- Driven arm of a fast delta robot. It swings from -40° to 85° at up to 900°/s, so its inertia counts.
- Datum: shoulder axis, and the face of the bearing's turning ring.
- Bearing: turning ring with a 20 mm bore, 41 mm outside, six M3 threads on a 28 mm circle. The fixed ring round it, up to 70 mm, has the same face level.
- Elbow: an 8 mm crossbar, pressed in parallel to the shoulder axis, 140 mm out. It measures 8.03 mm where it is pressed into an 8 mm hole. Its collar seats 9 mm from the bearing's face; its fitted length is 8 mm.
- Stops: two 16 mm sleeves, 45 mm from the axis, at -71° and 116°. The arm must meet them within 3° past its range.
- A 4 mm pin, 43 mm from the axis, locks the arm at zero.
- Load: 9 N m peak. At the elbow that is 64 N in the plane of swing, and up to 58 N sideways.
- 360 a year.

Low inertia with stiffness in the plane of swing suggests a flat truss. Sideways it is weaker, with only its thickness to resist. I mill it from 7075-T6 plate in two set-ups, 8 mm thick to suit the crossbar, and anodise it.

The arm tapers from 32 mm to 18 mm. Between 50 and 127 mm from the axis, six triangular windows leave chords and webs 2.4 mm wide. Their 1.6 mm corners suit a 3 mm cutter.

The sideways load decides the alloy. At the first window 58 N x 90 mm bends two chords of 2.4 x 8 mm with 5,220 / 51 = about 100 MPa, reversing at every move. That is near the fatigue limit of 6061 but comfortable for 7075.

At the shoulder, a 38 mm boss stands 1 mm proud, so the arm touches only the turning ring. A 2 mm pilot centres it in the 20 mm bore, and six 3.4 mm holes take the screws. The tapered edges reach the stop sleeves about 1.7° past the range at either end.

The part in CadQuery (millimetres):

```python
"""Upper arm. It turns about z, and x runs to the elbow.

z = 0 is the middle of its 8 mm thickness; the face of the bearing's turning ring lies at z = 5.
"""

import cadquery as cq

ARM_L = 140
ARM_T, ARM_HUB, ARM_ROOT, ARM_TIP, ARM_WEB = 8, 44, 32, 18, 2.4
ARM_CORNER = 1.6  # the truss windows' corners
TRUSS_FROM, TRUSS_TO, TRUSS_BAYS = 50, 127, 6
ZERO_PIN, ARM_PILOT = 43, 2
PIN_HOLE = 4.02
RING_Z = 5
RING_BORE = 20
RING_INNER = 14
CROSSBAR_D = 8
CLEAR = {2.5: 2.9, 3: 3.4, 4: 4.5, 5: 5.5, 6: 6.6, 8: 9}
LEAD_IN = 0.4


def level(z):
    return cq.Workplane("XY", origin=(0, 0, z))


def arm_half_width(x):
    return (ARM_ROOT + (ARM_TIP - ARM_ROOT) * x / ARM_L) / 2


def truss_windows():
    """Triangles between the chords and a zigzag web."""
    step = (TRUSS_TO - TRUSS_FROM) / (TRUSS_BAYS + 1)
    nodes = []
    for k in range(TRUSS_BAYS + 2):
        x = TRUSS_FROM + k * step
        nodes.append(cq.Vector(x, (-1) ** k * (arm_half_width(x) - ARM_WEB / 2), 0))
    windows = []
    for k in range(TRUSS_BAYS):
        a, b, c = nodes[k:k + 3]
        sides = [(b - c).Length, (c - a).Length, (a - b).Length]
        centre = (a * sides[0] + b * sides[1] + c * sides[2]) * (1 / sum(sides))
        radius = (b - a).cross(c - a).Length / sum(sides)
        points = [centre + (p - centre) * (1 - ARM_WEB / 2 / radius) for p in (a, b, c)]
        windows.append(
            level(-ARM_T / 2)
            .polyline([(p.x, p.y) for p in points]).close()
            .extrude(ARM_T)
            .edges("|Z").fillet(ARM_CORNER)
        )
    return windows


arm = (
    level(-ARM_T / 2)
    .moveTo(0, -ARM_ROOT / 2)
    .lineTo(ARM_L, -ARM_TIP / 2)
    .threePointArc((ARM_L + ARM_TIP / 2, 0), (ARM_L, ARM_TIP / 2))
    .lineTo(0, ARM_ROOT / 2)
    .close()
    .extrude(ARM_T)
    .union(level(-ARM_T / 2).circle(ARM_HUB / 2).extrude(ARM_T))
    .edges("|Z")
    .filter(lambda e: 0 < e.Center().x < ARM_HUB and abs(e.Center().y) > 1)
    .fillet(10)
)

for window in truss_windows():
    arm = arm.cut(window)

arm = (
    arm
    .union(level(ARM_T / 2).circle(38 / 2).extrude(RING_Z - ARM_T / 2))
    .union(level(RING_Z).circle((RING_BORE - 0.04) / 2).extrude(ARM_PILOT))  # pilot in the bearing
    .faces(">Z").edges().chamfer(LEAD_IN)
)

arm = (
    arm.faces(">Z").workplane(origin=(0, 0, 0))
    .polarArray(RING_INNER, 0, 360, 6).hole(CLEAR[3])
    .pushPoints([(ZERO_PIN, 0)]).hole(PIN_HOLE)
    .pushPoints([(ARM_L, 0)]).hole(CROSSBAR_D)
    .faces("<Z")
    .edges(cq.selectors.NearestToPointSelector((ARM_L, 0, -ARM_T / 2)))
    .chamfer(LEAD_IN)
)

result = arm
```
